The core of a small rotating brush under a pool robot. It carries four rows of soft bristles and passes on the drive from one end.

Requirements:
- End caps: each has a square plug, 11.5 mm wide and up to 18 mm long, and a flange 25 mm across. The flanges stand 117 mm apart.
- Bristle rows: four, evenly spaced, each with a straight foot 8 mm wide and 2.2 mm thick and a 1.8 mm stem. They must be replaceable by hand once a cap is off, and the flanges must keep them in.
- Torque: 2.9 N·m through the plug when the brush jams and the drive stalls.
- Speed: 157 rpm, in chlorinated or salt water.
- Volume: 60,000 a year.

Square plugs and straight bristle feet both ask for the same section from end to end. That suits an extruded ABS profile, sawn to 117 mm. It needs no core pins and no draft, so the bristle rows fit equally well at both ends.

The middle is a square tube with an 11.5 mm bore and 1.5 mm walls. On each side lies a T-slot, 8.4 mm wide and 2.4 mm deep with a 2.2 mm mouth. The foot slides in with 0.4 mm of play across and 0.2 mm in depth.

At the bore's corners the wall is thinnest, about 1.2 mm. A torque of 2.9 N·m on a tube some 13 mm square gives a shear of about 7 MPa there, which is low for ABS.

The slots' lips end within the flanges' 25 mm circle, so the caps close all four slots.

CAD program (build123d, mm):

```python
"""Middle brush core."""

from build123d import *

CORE_X, CORE_BORE = (7, 124), 11.5


def core_section():
    """A square tube with a T-slot on each side."""
    half = CORE_BORE / 2 + 1.5
    quarter = [(half, -4.2), (half, 4.2), (half + 2.4, 4.2), (half + 2.4, 1.1), (half + 4, 1.1), (half + 3.6, 5.8), (half + 0.2, 5.8)]
    quarter = quarter[1:] + [(v, u) for u, v in reversed(quarter[1:])]
    return [(u * c - v * s, u * s + v * c) for c, s in ((1, 0), (0, 1), (-1, 0), (0, -1)) for u, v in quarter]


with BuildPart() as core:
    with BuildSketch(Plane.XY.offset(CORE_X[0])):
        Polygon(*core_section(), align=None)
        Rectangle(CORE_BORE, CORE_BORE, mode=Mode.SUBTRACT)
    extrude(amount=CORE_X[1] - CORE_X[0])

result = core.part
```
